This is the base of the sensor mast on an outdoor patrol robot, 50 a year. Measured from its underside, it stands on a 2.7 mm squeezed gasket over the roof. Four M6 bolts at ±26 mm hold it to the frame, through metal sleeves 10 mm across with 16 mm feet. Two locating cones at ±33 mm on the cross axis rise 5.2 mm into it, and the mast's cables come up a 40 mm hole in the middle. On top, 93.3 mm up, sits an 80 mm square deck, with a spigot 69.6 mm square and 13 deep that is held by an M4 screw in each side, 6.5 mm below the joint. Stop buttons for 22.3 mm holes go in front and rear, 43 mm up. A knock of 300 N acts 248 mm up. Rain must not reach the cable hole.

A hollow taper with sockets, a collar and slanted holes would need a mould with several slides, so for 50 a year I sinter it in PA12 and paint it. It tapers from 115 mm square to 80.

The knock gives 300 × 0.248 = 74 N m, about 715 N on each bolt of the pulled pair. The floor is therefore 10 mm thick and gripped between each sleeve's foot and a washer, while the sleeve takes the clamping force. The 4 mm walls see less than 2 MPa. Round the spigot the neck is at least 5 mm thick, which leaves depth for the sunk M4 heads.

The cone sockets have 0.2 mm of play in height. A collar stands 8 mm above the floor round the cable hole, and two 3 mm holes at floor level let water out before it rises that far. The button holes are square to the walls, which lean 10.6°.

CAD program (CadQuery, mm):

```python
"""Mast foot."""

import math
import cadquery as cq

CLEAR = {3: 3.4, 4: 4.5, 5: 5.5, 6: 6.6, 8: 9}
SINK = {4: 9, 5: 11.3, 6: 13.5}  # for ISO 10642 heads
LEAD = 0.5  # straight rim at the foot of each locating cone


def circle(across, count, start=0):
    return [(across / 2 * math.cos(a), across / 2 * math.sin(a)) for k in range(count) for a in [math.radians(start + 360 * k / count)]]


def corners(x, y):
    return [(-x, -y), (-x, y), (x, -y), (x, y)]


WALL = 3
ROOF_Z = 950
MAST_W = 80
FOOT_W, FOOT_TOP, FOOT_WALL, FOOT_FLOOR = 115, 1046, 4, 10
GASKET_GAP = 2.7
FOOT_Z = ROOF_Z + GASKET_GAP
FOOT_H = FOOT_TOP - FOOT_Z
FOOT_LEAN = math.degrees(math.atan((FOOT_W - MAST_W) / 2 / FOOT_H))
FOOT_NECK, FOOT_NECK_H, FOOT_COLLAR, WEEP_D = 70, 16, (46, 8), 3  # the collar keeps water from the cable bore, and weep holes let it out
MAST_BOLTS, MAST_BORE = corners(26, 26), 40
SLEEVE_D, SLEEVE_FOOT_D, SLEEVE_FOOT_H, SLEEVE_PLAY = 10, 16, WALL + GASKET_GAP, 0.3  # the mast bolts clamp these, not the plastics
GUIDES = circle(66, 2, 90)
GUIDE_TIP_D = 4
GUIDE_H = 10.4
GUIDE_PLAY = 0.2
STOP_Z = 996
PANEL_HOLE = 22.3
DECK_SCREW_Z = -6.5

STOP_PLANE = cq.Plane(
    origin=(-FOOT_W / 2 + (STOP_Z - FOOT_Z) * math.tan(math.radians(FOOT_LEAN)), 0, STOP_Z - FOOT_Z),
    xDir=(0, -1, 0),
    normal=(-1, 0, math.tan(math.radians(FOOT_LEAN))),
)
DECK_SCREW_SEAT = MAST_W / 2 - 0.5


def width(z):
    return FOOT_W - (FOOT_W - MAST_W) * z / FOOT_H


def rounded_square(side, z):
    return cq.Sketch().rect(side, side).vertices().fillet(2).moved(cq.Location(cq.Vector(0, 0, z)))


def turned(tool, angle):
    return tool.rotate((0, 0, 0), (0, 0, 1), angle)


foot = cq.Workplane("XY").placeSketch(*[rounded_square(width(z), z) for z in (0, FOOT_H)]).loft()
cavity = (
    cq.Workplane("XY")
    .placeSketch(*[rounded_square(width(z) - 2 * FOOT_WALL, z) for z in (FOOT_FLOOR, FOOT_H - FOOT_NECK_H)])
    .loft()
)
neck = cq.Workplane("XY").placeSketch(rounded_square(FOOT_NECK, FOOT_H)).extrude(-FOOT_NECK_H - 1)
collar = cq.Workplane("XY").circle(FOOT_COLLAR[0] / 2).extrude(FOOT_FLOOR + FOOT_COLLAR[1])
foot = foot.cut(cavity).cut(neck).union(collar)

bolt_holes = cq.Workplane("XY").pushPoints(MAST_BOLTS).circle((SLEEVE_D + SLEEVE_PLAY) / 2).extrude(FOOT_FLOOR)
bore = cq.Workplane("XY").circle(MAST_BORE / 2).extrude(FOOT_FLOOR + FOOT_COLLAR[1])
foot = foot.cut(bolt_holes).cut(bore)

weep_hole = cq.Workplane("YZ", origin=(FOOT_W / 2, 0, FOOT_FLOOR + 1)).circle(WEEP_D / 2).extrude(-2.5 * FOOT_WALL)
panel_hole = cq.Workplane(STOP_PLANE).circle(PANEL_HOLE / 2).extrude(-FOOT_WALL - 1)
for a in (0, 180):
    foot = foot.cut(turned(weep_hole, a)).cut(turned(panel_hole, a))

for x, y in GUIDES:
    guide = cq.Solid.makeCone(
        SLEEVE_FOOT_D / 2, GUIDE_TIP_D / 2, GUIDE_H, pnt=cq.Vector(x, y, LEAD + GUIDE_PLAY - SLEEVE_FOOT_H)
    )
    foot = foot.cut(cq.Workplane(obj=guide))

# sunk screws that hold the deck
screw_r, head_r = CLEAR[4] / 2, SINK[4] / 2
deck_screw = (
    cq.Workplane("XZ", origin=(DECK_SCREW_SEAT, 0, FOOT_H + DECK_SCREW_Z))
    .polyline([(-6, 0), (-6, screw_r), (screw_r - head_r, screw_r), (0, head_r), (4, head_r), (4, 0)])
    .close()
    .revolve(360, (0, 0), (1, 0))
)
for a in (0, 90, 180, 270):
    foot = foot.cut(turned(deck_screw, a))

result = foot
```
